This 40-tooth pinion takes a servo motor's torque, 11.3 Nm at peak and in both directions, to a gear of module 0.7 and 20 degrees. Distances run forward from the motor's mounting face: the gear's teeth lie from 30 to 42 mm. The shaft is 12.68 across, ends at 31.75 and begins to thicken below 4. Its key is 3.175 wide, 22.2 long, centred at 19, and stands 7.85 above the axis. The motor's pilot reaches out 1.5. Dealers must be able to take the pinion off with a hex key and a puller. It runs in gear oil, and 3,000 are made a year.

The gear sits mostly beyond the shaft's end, so the pinion is long: 39 mm overall, with 13 mm of teeth at the front and a 24 mm hub reaching back to 3.5. That puts 28 mm of bore on the shaft to steady the overhanging teeth.

Peak force is 11.3 / 0.014 = 807 N. Over the gear's 12 mm that bends the teeth at about 250 MPa, which suits tempered 42CrMo4 without further hardening. The blank is turned, its 12.7 bore reamed, the keyway broached and the teeth hobbed, 29.4 across the tips. The hub is smaller than the 26.25 root circle, so the hob runs out freely.

The keyway, 3.2 wide, goes to 8 mm from the axis and leaves 4 mm of hub above it. An M4 set screw there presses on the key, which spares the shaft's surface and lets the pinion be pulled off.

The model, in build123d:

```python
"""Pinion.

Z runs back toward the motor from the toothed front end, which lies 42.5 forward of the motor's mounting face.
PINION_Z and SET_SCREW_Z are counted from that face, negative forward.
"""

from math import acos, cos, degrees, pi, radians, sin, tan
from build123d import *

OUTPUT_D = 12.7
KEY_OVER = 14.2
EDGE_BREAK = 0.3
M4 = 4
MODULE, TEETH, PRESSURE_ANGLE, BACKLASH = 0.7, 40, 20, 0.04
PINION_D = MODULE * (TEETH + 2)
PINION_Z, PINION_L, FACE_W, PINION_HUB_D = -42.5, 39, 13, 24
KEY_TOP = KEY_OVER - OUTPUT_D / 2
KEYWAY_W, KEYWAY_TO = 3.2, 8
SET_SCREW_SINK = 4.8
SET_SCREW_Z = -17
ON_BASE = (Align.CENTER, Align.CENTER, Align.MIN)
UNDER_BASE = (Align.CENTER, Align.CENTER, Align.MAX)


def polar(radius, angle):
    return radius * cos(radians(angle)), radius * sin(radians(angle))


def tooth_gap():
    """One involute gap, half a pitch from the X axis."""
    pitch_r, angle = MODULE * TEETH / 2, radians(PRESSURE_ANGLE)
    base_r, root_r, past_tip = pitch_r * cos(angle), pitch_r - 1.25 * MODULE, pitch_r + 1.1 * MODULE

    def half_gap(r):
        roll = acos(min(base_r / r, 1))
        return degrees(pi / TEETH / 2 + BACKLASH / pitch_r / 2 - (tan(angle) - angle) + tan(roll) - roll)

    radii = [root_r + (past_tip - root_r) * k / 4 for k in range(5)]
    with BuildSketch() as gap:
        with BuildLine():
            right = Spline([polar(r, 180 / TEETH - half_gap(r)) for r in radii])
            left = Spline([polar(r, 180 / TEETH + half_gap(r)) for r in radii])
            Line(right @ 0, left @ 0)
            Line(right @ 1, left @ 1)
        make_face()
    return gap.sketch


with BuildPart() as pinion:
    Cylinder(PINION_D / 2, FACE_W, align=ON_BASE)
    Cylinder(PINION_HUB_D / 2, PINION_L, align=ON_BASE)
    Cylinder(OUTPUT_D / 2, PINION_L, align=ON_BASE, mode=Mode.SUBTRACT)
    rims = pinion.edges().filter_by(GeomType.CIRCLE).group_by(Axis.Z)
    chamfer(rims[0] + rims[-1], EDGE_BREAK)
    with BuildSketch():
        gap = tooth_gap()
        with PolarLocations(0, TEETH):
            add(gap)
    extrude(amount=FACE_W, mode=Mode.SUBTRACT)
    Box(KEYWAY_TO, KEYWAY_W, PINION_L, align=(Align.MIN, Align.CENTER, Align.MIN), mode=Mode.SUBTRACT)
    with BuildSketch(Plane.YZ.offset(KEY_TOP - 1)):
        with Locations((0, SET_SCREW_Z - PINION_Z)):
            Circle(M4 / 2)
    extrude(amount=PINION_HUB_D / 4, both=True, mode=Mode.SUBTRACT)
    with Locations(Plane.YZ.offset(PINION_HUB_D / 2) * Pos(0, SET_SCREW_Z - PINION_Z)):
        Cone(0, SET_SCREW_SINK / 2, SET_SCREW_SINK / 2, align=UNDER_BASE, mode=Mode.SUBTRACT)

result = pinion.part
```
